A strut's 22 mm rod leaves its oil through this part, which guides and seals the rod and must press the inner tube down with 36 kN. With the inner tube's top end as datum (36 mm bore, 40 mm outside), the outer tube has an M46 x 1 thread from 1 to 18 mm up, then a 47 mm bore to its end at 26 mm; the part houses a 22 x 25 x 20 mm plain bush, a 22 x 28 x 5 mm seal, a 22 x 28 x 4 mm wiper and a 44 x 2 mm O-ring, with room from 6 mm below the datum, where the rod's 32 mm top-out ring stops against the part, to 29 mm above it, where a bump cap of 44 mm outside and 32 mm bore stands on it. The rod pushes sideways with 4.6 kN, rebound oil reaches 120 bar and 120 °C below the bush while the gap between the tubes stays under 60 bar, grit lies above, and 1,500 are made yearly.

Everything that touches the rod must share one axis, so the bores are turned in one chucking, from 7075-T6, then anodised. The side load puts 4,600 / (22 × 20) = 10.5 MPa on the bush.

A 35.9 mm spigot enters the inner tube by 6 mm, and the shoulder above it presses the tube down. The next step stays 1 mm clear of the outer tube's thread end, so the inner tube always seats first. The thread is 10.5 mm long. Four 4 mm holes in the top take a pin spanner.

The bush stands against a 23.5 mm shoulder, so pressure cannot push it into the seal when the aluminium grows hot and loosens its grip. Between bush and seal a 2 mm cross hole meets a 2 mm hole down to the gap between the tubes. Oil that leaks past the bush drains there, and the seal is spared the 120 bar.

The model, in FreeCAD:

```python
"""Rod guide. Oil that passes the bush drains to the outer tube, so the seal is spared the rebound pressure. A shoulder holds the bush against it.
Height 0 is the guide's lower end, 6 mm below the top of the inner (working) tube. Every ..._AT is a height from the strut's foot."""

import FreeCAD as App
import Part
from FreeCAD import Vector

EDGE = 0.3  # turned edges are broken by this
SLIP = 0.1
GLAND = 3
GLAND_W = 3
GUIDE_M = 46
MOUTH_D = 47
MOUTH_AT = 299
BORE = 36
WORK_AT = 26
WORK_L = 255
GUIDE_AT, GUIDE_L, GUIDE_THREAD_Z, GUIDE_RING_Z, DRAIN_D, DRAIN_R = 275, 35, (9, 19.5), 27, 2, 20.2
BUSH_D, BUSH_L, SEAL_D, SEAL_Z, SEAL_L, WIPER_L, ROD_CLEAR = 25, 20, 28, 23.5, 5.5, 4, 22.3
BUSH_STOP_D, DRAIN_Z = 23.5, (BUSH_L + SEAL_Z) / 2  # the shoulder between bush and seal; the drain leaves from its middle
SPANNER_D, SPANNER_R, SPANNER_DEPTH, SPANNER_HOLES = 4, 18.5, 4, 4  # for 200 N m, which keeps the working tube clamped when hot


def turned(*rows):
    """Revolves a half section. A row is (diameter, height)."""
    points = [Vector(d / 2, 0, z) for d, z in rows]
    section = Part.Face(Part.makePolygon(points + points[:1]))
    return section.revolve(Vector(0, 0, 0), Vector(0, 0, 1), 360)


def groove(inner, outer, z, width):
    return turned((inner, z), (outer, z), (outer, z + width), (inner, z + width))


def gland(bore, z):
    return groove(bore - GLAND, bore, z, GLAND_W)


shoulder, land, room = WORK_AT + WORK_L - GUIDE_AT, MOUTH_AT + 1 - GUIDE_AT, SEAL_Z + SEAL_L
start, end = GUIDE_THREAD_Z
wiper_z = GUIDE_L - WIPER_L

guide = turned(
    (BUSH_D, 0.6), (BUSH_D + 2 * 0.6, 0),
    (BORE - SLIP - 2 * 0.8, 0), (BORE - SLIP, 0.8),
    (BORE - SLIP, shoulder),
    (GUIDE_M - 2 - 2 * EDGE, shoulder), (GUIDE_M - 2, shoulder + EDGE),
    (GUIDE_M - 2, start - 1), (GUIDE_M, start), (GUIDE_M, land),
    (MOUTH_D - SLIP, land),
    (MOUTH_D - SLIP, GUIDE_L - EDGE), (MOUTH_D - SLIP - 2 * EDGE, GUIDE_L),
    (SEAL_D + 2 * EDGE, GUIDE_L), (SEAL_D, GUIDE_L - EDGE),
    (SEAL_D, wiper_z),
    (ROD_CLEAR + 2 * EDGE, wiper_z), (ROD_CLEAR, wiper_z - EDGE),
    (ROD_CLEAR, room + 0.1), (ROD_CLEAR + 2 * 0.1, room),
    (BUSH_STOP_D, room), (BUSH_STOP_D, BUSH_L), (BUSH_D, BUSH_L),
)
guide = (
    guide.cut(groove(BUSH_STOP_D, SEAL_D, SEAL_Z, SEAL_L))
    .cut(groove(GUIDE_M - 1.6, MOUTH_D, end, land - end))
    .cut(gland(MOUTH_D, GUIDE_RING_Z))
    .removeSplitter()
)

cross_drain = Part.makeCylinder(DRAIN_D / 2, 50, Vector(0, 0, DRAIN_Z), Vector(1, 0, 0))
down_drain = Part.makeCylinder(DRAIN_D / 2, DRAIN_Z, Vector(DRAIN_R, 0, 0))
spanner_hole = Part.makeCylinder(SPANNER_D / 2, SPANNER_DEPTH, Vector(SPANNER_R, 0, GUIDE_L - SPANNER_DEPTH))
spanner_holes = [
    spanner_hole.rotated(Vector(0, 0, 0), Vector(0, 0, 1), i * 360 / SPANNER_HOLES)
    for i in range(SPANNER_HOLES)
]

result = guide.cut(cross_drain).cut(down_drain).cut(spanner_holes).removeSplitter()
Part.show(result)
```
